- Frames the front camera of a yellow transport robot, so that people see where it is and keep tape and labels off it.
- Sits on a painted-look ABS wall, round a camera with a Ø25 bezel whose lens stands 2.4 mm proud.
- Measured from the camera's axis, the wall is flat for 25 mm downward and 20 mm upward. Above that it rounds away with R12.
- It mustn't enter the camera's view.
- Wiped clean often, and brushed by passing boxes.
- 300 a year.

The ring carries no load. It has to be seen, stay clean and keep out of the picture. Its height settles the last point: at 2 mm it stays below the lens, so it can't cut into even a very wide view.

I turn it from aluminium tube and part it off. Bare 6061 keeps its look in a dry hall when it is wiped. It is 44 mm inside and 50 mm outside. That leaves a clear margin round the Ø25 bezel for a cloth, and just fits the flat below the axis. Both edges of the face are chamfered 0.5 mm so that boxes slide over.

It is glued on by its flat back, with no holes in the wall. At the very top it overhangs the rounding by 5 mm, where the gap grows to about 1 mm. The adhesive has to fill that.

The model, in CadQuery:

```python
"""Camera ring."""

import cadquery as cq

CAMERA_RING = (44, 50)

inner, outer = CAMERA_RING
ring = (
    cq.Workplane("XY")
    .circle(outer / 2)
    .circle(inner / 2)
    .extrude(2)
    .faces(">Z")
    .edges()
    .chamfer(0.5)
)

result = ring
```
